Fingers and swinging cables must be kept off a turning wire spool on a welding robot, while the operator still sees how much wire is left. This piece is the guard's rear wall; a curved band with an inner radius of 165 will be bonded round its edge from 66° to 321°, which leaves the side with the post open.

It lies on a steel bracket, with the spool's axis as datum. Three M4 threads stand at radius 145 (167°), 120 (238°) and 118 (32°). A fixed axle collar, 50 across, comes through the middle, and a post 15.9 across stands at radius 160 (32°). Spools are up to 300 across; their turning hub, 104 across, begins 5 in front of the bracket. It works at 5 to 40 °C, carries only knocks, and 300 are needed yearly.

The wall has to be clear, flat and easy to bond, which suits acrylic sheet. Laser cutting makes outline and holes in one pass and leaves a smooth edge for the cement. It also leaves stress in that edge, which the cement would craze, so the cut wall is annealed for two hours at 80 °C and cooled slowly before it is bonded.

It is 3 thick, which keeps 2 mm of air to the turning hub. The radius is 164.9, so it slips into the band with 0.1 mm for cement, and it reaches about 15 beyond the largest spool. The post falls on the rim, so a rounded notch of radius 9, open to the outside, passes it with 1 mm to spare. The middle hole is 54, clear of the axle's collar.

The screw holes are 5.5 for M4. Acrylic expands far more than steel: over the 243 mm between the farthest screws and 35 °C of change, the difference is about 0.5 mm. Tight holes would crack; these leave 0.75 mm all round.

The model, in FreeCAD:

```python
"""Guard back."""

import math
import FreeCAD as App
import Part
from FreeCAD import Vector


def polar(radius, angle, centre=(0, 0)):
    return centre[0] + radius * math.cos(math.radians(angle)), centre[1] + radius * math.sin(math.radians(angle))


def band(circles):
    """The outline of a band laid anticlockwise round circles (a, b, radius); a negative radius is a hollow curve."""
    normals = []
    for (a0, b0, r0), (a1, b1, r1) in zip(circles, circles[1:] + circles[:1]):
        normals.append(math.degrees(math.atan2(b1 - b0, a1 - a0) - math.acos((r0 - r1) / math.hypot(a1 - a0, b1 - b0))))
    bends = []
    for (a, b, r), start, end in zip(circles, normals[-1:] + normals[:-1], normals):
        sweep = (end - start) % 360 if r > 0 else -((start - end) % 360)
        count = math.ceil(abs(sweep) / 180)
        step = sweep / count
        bends.append([Vector(*polar(r, start + step * k / 2, (a, b)), 0) for k in range(2 * count + 1)])
    edges = []
    for bend, following in zip(bends, bends[1:] + bends[:1]):
        for k in range(0, len(bend) - 1, 2):
            edges.append(Part.Arc(*bend[k:k + 3]).toShape())
        edges.append(Part.LineSegment(bend[-1], following[0]).toShape())
    return Part.Wire(edges)


def flat_piece(outline, thickness, holes):
    """A piece cut from sheet, lying on z = 0."""
    piece = Part.Face(outline).extrude(Vector(0, 0, thickness))
    drills = [Part.makeCylinder(d / 2, thickness + 2, Vector(a, b, -1)) for (a, b), d in holes]
    return piece.cut(drills)


GUARD = 165
GUARD_THICK = 3
POST_TURN = 32
POST_AT = polar(160, POST_TURN)
GUARD_SCREWS = [polar(145, 167), polar(120, 238), polar(118, POST_TURN)]
GUARD_BACK_HOLES = [(at, 5.5) for at in GUARD_SCREWS] + [((0, 0), 54)]
GUARD_BACK = band([(0, 0, GUARD - 0.1), (*polar(GUARD - 2, POST_TURN - 4.2), 2), (*POST_AT, -9), (*polar(GUARD - 2, POST_TURN + 4.2), 2)])

result = flat_piece(GUARD_BACK, GUARD_THICK, GUARD_BACK_HOLES)
Part.show(result)
```
